A tissue processor selects its liquids with a steel disc that turns on the flat floor of the process chamber. Design the sliding seal between them.

Datum: disc axis, floor at height 0. The floor has 20 ports at 86 mm radius, 18 degrees apart, mouths 10 mm across. The disc has one 9 mm port at that radius, at angle 0. The seal must open that port alone, and shut all 20 when the disc stands half a step on. It sits in a recess in the disc from radius 73 to 99, roof at 3.6, with the disc's underside at 1. Six 8 mm round pockets at radius 98.3, at 30 degrees and every 60 from there, can drive it. O-rings of 3 mm cord press from behind, in grooves with their roof at 5.4; they want 20% squeeze.

Drag is up to 15 N m. Xylene, alcohol, formalin and wax, 20 to 65 C. 400 a year.

Rubber sliding on the floor would stick and wear, so the O-rings supply the springiness and a PTFE ring does the sliding. PTFE also stands every liquid named.

Thickness follows from the squeeze: 3 mm cord pressed to 2.4 leaves 5.4 - 2.4 = 3 mm. The ring is flat, so it is cut from 3 mm sheet.

It has a single 9 mm hole. At half a step the hole stands 13.5 mm from the nearest port centres, leaving 4 mm of closed floor on each side.

Hot PTFE grows: 98 mm x 0.00013 x 45 K is nearly 0.6 mm. The outer radius is therefore 98.4, 0.6 short of the recess; the inner is 73.2.

Six round lugs, 7.4 mm across, enter the pockets and turn the ring with the disc. At 15 N m each takes about 26 N, 4 to 5 MPa on its flank, which PTFE bears when shared by six but would creep under with one or two.

The part in FreeCAD (millimetres):

```python
"""Face seal. Turns with the disc and covers every port but one; the land between two ports is wider than its hole."""

import FreeCAD as App
import Part
from FreeCAD import Vector
from math import acos, cos, degrees, radians, sin


def polar(r, angle):
    return Vector(r * cos(radians(angle)), r * sin(radians(angle)), 0)


PORT_R = 86
PORT_D = 9
SEAL_RS = (73, 99)
SEAL_T = 3
SEAL_PLAY = 0.6
LUG_D, LUG_ANGLES = 8, range(30, 360, 60)

outer_r = SEAL_RS[1] - SEAL_PLAY
inner_r = SEAL_RS[0] + 0.2
lug_r = (LUG_D - SEAL_PLAY) / 2
lug_centre_r = SEAL_RS[1] - 1

# Half the angle that a lug takes up on the rim
half = degrees(acos((outer_r**2 + lug_centre_r**2 - lug_r**2) / (2 * outer_r * lug_centre_r)))

edges = []
for angle in LUG_ANGLES:
    lug_start = polar(outer_r, angle - half)
    lug_end = polar(outer_r, angle + half)
    next_lug = polar(outer_r, angle + 60 - half)
    edges.append(Part.Arc(lug_start, polar(lug_centre_r + lug_r, angle), lug_end).toShape())
    edges.append(Part.Arc(lug_end, polar(outer_r, angle + 30), next_lug).toShape())

seal = Part.Face(Part.Wire(edges)).extrude(Vector(0, 0, SEAL_T))
bore = Part.makeCylinder(inner_r, SEAL_T)
port = Part.makeCylinder(PORT_D / 2, SEAL_T, polar(PORT_R, 0))

result = seal.cut(bore).cut(port)
Part.show(result)
```
